- Purpose: hold the end of a steel dust strip, 40 × 0.15 mm, on a module's end plate, and cover its fold.
- The end plate is 65 mm wide and 12 mm thick, with its top at z 64.5 mm above the module's underside. Its outer face is set back 3.15 mm from the module's end, from z 49 upward, and rounds into the top with an 8 mm radius.
- The strip comes along the top, over the round and down the set-back face, centred. Below z 49 its tail runs on in a channel 40.3 mm wide, as deep as the set-back and open down to z 39, and is trimmed there.
- M3 threads in that face: 25 mm either side of the middle, z 54.
- The strip pulls with up to 10 N. Its length is set at assembly, so it has no holes.
- Nothing may stand out past the module's end. Height is free up to z 75.
- Dusty room; 600 a year, at two a module.

An angle does both jobs: one leg presses the strip, the other covers the fold. Angle in 6063-T6, 20 × 12 × 3 mm, is sawn to 63 mm, drilled and countersunk in a jig, tumbled and anodised.

The 3 mm leg and the 0.15 mm strip together fill the set-back, so the clamp ends flush. It bears on the strip, not on the plate. With friction of 0.15 on both faces, 10/(2 × 0.15) = 33 N of pressure holds the pull, little for two M3 screws. They stand 5 mm outside the strip's edges, so the strip can be drawn to any length and clamped there. The countersinks are 1.7 mm deep and take the heads flush.

The top leg reaches back over the plate's full 12 mm. Its underside is at z 66.5, nearly 2 mm above the strip, so it shields the fold without pinching it.

The model, in CadQuery:

```python
"""Strip clamp. A length of angle; z runs down from its corner. Its screws stand beside the strip, which it holds by friction wherever that was drawn to."""

import cadquery as cq

WIDTH = 65
PLATE = 12
EDGE = 1
CLEAR = {3: 3.4, 4: 4.5, 5: 5.5}
CSK_RATIO = 2.24                            # ISO 10642 head over thread diameter
ANGLE_L, ANGLE_H, ANGLE_T, ANGLE_TOP_Z = WIDTH - 2 * EDGE, 20, 3, 69.5  # the strip clamp, which caps the end plate
ANGLE_SCREW_X, ANGLE_SCREW_Z = 25, 54
BOTH = (-1, 1)
ANGLE_SCREWS = [(i * ANGLE_SCREW_X, ANGLE_SCREW_Z) for i in BOTH]


def countersunk_hole(places, m):
    """A clearance hole for an ISO 10642 screw."""
    return places.cskHole(CLEAR[m], CSK_RATIO * m, 90)


clamp = (
    cq.Workplane("YZ")
    .polyline([(0, 0), (PLATE, 0), (PLATE, ANGLE_T), (ANGLE_T, ANGLE_T), (ANGLE_T, ANGLE_H), (0, ANGLE_H)])
    .close()
    .extrude(ANGLE_L / 2, both=True)
)
clamp = countersunk_hole(
    clamp.copyWorkplane(cq.Workplane("XZ")).pushPoints([(x, ANGLE_TOP_Z - z) for x, z in ANGLE_SCREWS]),
    3,
)

result = clamp
```
